- Holds six chokes behind an inverter's sealed chamber and passes their heat, an estimated 170 W in all, to fan-driven air rising past it.
- Each wound choke is a ring 72 mm across and 50 mm high with a 15 mm bore. It stands on a 1 mm pad and is potted in silicone. The turns need 3 mm of potting over them and 8 mm to the back plate.
- Datum: the middle of a 214 × 137 mm window in the back plate, through which the leads pass.
- The plate has 5.5 mm holes at x = 0 and ±72, y = ±85.5 mm, and at x = ±124, y = ±32 mm.
- A 3 mm silicone cord seals to the plate on a 264 × 187 mm centreline with 53 mm corners, at 15 to 25% squeeze.
- Room: 140 mm to each side, 105 mm down, 101 mm up, 154 mm deep.
- Outdoor air, IP66.
- 40,000 a year, two per inverter.

The box is a potting tub, a heat sink and part of the chamber's wall. Die-cast A380 does all three in one piece, with fins and screw bosses and no seam to leak. Powder coat protects it in the outdoor air.

The chokes stand three by two at 77 mm pitch, 5 mm apart. A hollow spigot, 11 mm across and 14 mm high, stands in each one's bore with 2 mm to spare all round. That keeps a choke near its place but doesn't centre it: its turns could rest on the metal, with no silicone between. A jig must hold each one central until the silicone has set. The room is 59 mm deep: 1 mm of pad, 50 mm of choke and the 8 mm to the plate.

Sixteen fins, 22 mm high at 12 mm pitch, stand upright on the floor, in line with the rising air. They add 16 × 2 × 119 × 22 mm² = 0.08 m². The box ends 84.5 mm behind the plate, so about 70 mm of the duct stays open behind it.

The seal's groove is 2.4 mm deep, a 20% squeeze. It runs outside the ten M5 screws, so their holes in the plate need no sealing. The threads are blind.

The model, in build123d:

```python
"""Boost box."""

from build123d import *

def grid(columns, rows):
    return [(a, b) for b in rows for a in columns]


def both(*values):
    """Each value on both sides of zero."""
    return sorted({side * v for v in values for side in (-1, 1)})


def row(count, pitch, middle=0):
    return [middle + (k - (count - 1) / 2) * pitch for k in range(count)]


DRAFT = 1.5
CAST_R = 0.8
GROOVE_W = 5
GROOVE_D = 2.4
STAGE_X = -90
TAP_DEPTH = 8.5
HALF_PITCH = 280
HALF_XS = row(2, HALF_PITCH, STAGE_X)
CHOKE = {
    "boost": dict(core=(62, 32, 36), winding=(72, 15, 50), room=(234, 157, 38, 59), at=grid(HALF_XS, [667]), coils=grid(row(3, 77), row(2, 77)),
                  screw_columns=both(0, 72), screw_rows=both(32), fins=row(16, 12), fin=(3.2, 22), window=(214, 137, 30), leads=grid(both(12), [-18])),
    "output": dict(core=(102, 57, 60), winding=(120, 27, 82), room=(128, 381, 62, 91), at=[(292, 520)], coils=grid([0], row(3, 126)),
                   screw_columns=[0], screw_rows=both(0, 120), fins=row(9, 12), fin=(5, 44), window=(92, 345, 44), leads=grid(both(26), [25])),
}
CHOKE_WALL, CHOKE_FLANGE, CHOKE_FLANGE_T, CHOKE_SCREW_OFFSET, CHOKE_SEAL_OFFSET = 3.5, 20, 4.5, 7, 15
SPIGOT_T, SPIGOT_H, SPIGOT_GAP = 2.4, 14, 2
ACROSS = {"x": (Plane.YZ, 1), "y": (Plane.XZ, -1), "z": (Plane.XY, 1)}
CUT = Mode.SUBTRACT


def oblong(width, height, radius=0, at=((0, 0),)):
    with BuildSketch() as sketch:
        with Locations(*at):
            if radius >= min(width, height) / 2:
                SlotOverall(max(width, height), min(width, height), rotation=90 * (height > width))
            elif radius:
                RectangleRounded(width, height, radius)
            else:
                Rectangle(width, height)
    return sketch.sketch


def discs(diameter, at=((0, 0),)):
    with BuildSketch() as sketch:
        with Locations(*at):
            Circle(diameter / 2)
    return sketch.sketch


def grown(size, by):
    """A rounded rectangle's width, height and radius, offset all round."""
    return size[0] + 2 * by, size[1] + 2 * by, size[2] + by


def band(size, width, at=((0, 0),)):
    """A closed strip about a rounded rectangle."""
    with BuildSketch() as sketch:
        add(oblong(*grown(size, width / 2), at))
        add(oblong(*grown(size, -width / 2), at), mode=CUT)
    return sketch.sketch


def pad(sketch, start, end, along="z", draft=0, mode=Mode.ADD):
    """Extrudes a sketch along an axis, narrowing from start by the draft. Sketches across x are in (y, z), across y in (x, z)."""
    plane, way = ACROSS[along]
    with BuildPart() as feature:
        extrude(sketch, amount=abs(end - start), dir=(0, 0, 1), taper=draft)
        if way * (end - start) < 0:
            mirror(about=Plane.XY, mode=Mode.REPLACE)
    add(plane.offset(way * start) * feature.part, mode=mode)


def pocket(sketch, start, end, along="z", draft=0):
    pad(sketch, start, end, along, draft, CUT)


def blend(part, *levels, along="z"):
    """Rounds the inside corners where walls, ribs and bosses stand on these levels."""
    for level in levels:
        floors = part.faces().filter_by(getattr(Axis, along.upper())).filter_by(lambda face: abs(getattr(face.center(), along.upper()) - level) < 0.01)
        rims, seat, up = floors.edges(), floors[0].center(), floors[0].normal_at()
        fillet([edge for wall in part.faces() if (wall.center() - seat).dot(up) > CAST_R for edge in wall.edges() if edge in rims], CAST_R)


def choke_screws(kind):
    choke = CHOKE[kind]
    width, height, _ = grown(choke["room"], CHOKE_SCREW_OFFSET)
    return grid(choke["screw_columns"], both(height / 2)) + grid(both(width / 2), choke["screw_rows"])


def spigot_d(kind):
    return CHOKE[kind]["winding"][1] - 2 * SPIGOT_GAP


def choke_room(kind):
    """The pocket of a choke box, with a hollow spigot that locates each coil."""
    choke = CHOKE[kind]
    depth = choke["room"][3]
    with BuildPart() as part:
        pad(oblong(*choke["room"][:3]), 0, -depth, draft=DRAFT)
        fillet(part.edges().group_by(Axis.Z)[0], 2)
        pocket(discs(spigot_d(kind), choke["coils"]), -depth, SPIGOT_H - depth, draft=DRAFT)
        pad(discs(spigot_d(kind) - 2 * SPIGOT_T, choke["coils"]), -depth, SPIGOT_H - depth, draft=-2 * DRAFT)
        *wells, floor = part.faces().group_by(Axis.Z)[0].sort_by(SortBy.AREA)
        fillet([edge for rim in [*wells, *floor.inner_wires()] for edge in rim.edges()], CAST_R)
    return part.part


kind = "boost"

choke = CHOKE[kind]
room, floor, (fin_t, fin_h) = choke["room"], -choke["room"][3] - CHOKE_WALL, choke["fin"]
with BuildPart() as part:
    pad(oblong(*grown(room, CHOKE_WALL)), 0, floor, draft=DRAFT)
    fillet(part.edges().group_by(Axis.Z)[0], 4)
    pad(oblong(*grown(room, CHOKE_FLANGE)), 0, -CHOKE_FLANGE_T, draft=DRAFT)
    pad(discs(11, choke_screws(kind)), 0, -TAP_DEPTH - 5, draft=DRAFT)
    pad(oblong(fin_t, room[1] - room[2], fin_t / 2, grid(choke["fins"], [0])), floor, floor - fin_h, draft=DRAFT)
    add(choke_room(kind), mode=CUT)
    pocket(band(grown(room, CHOKE_SEAL_OFFSET), GROOVE_W), 0, -GROOVE_D)
    blend(part, -GROOVE_D, -CHOKE_FLANGE_T, floor)
    pocket(discs(5, choke_screws(kind)), 0, -TAP_DEPTH)  # M5

result = part.part
```
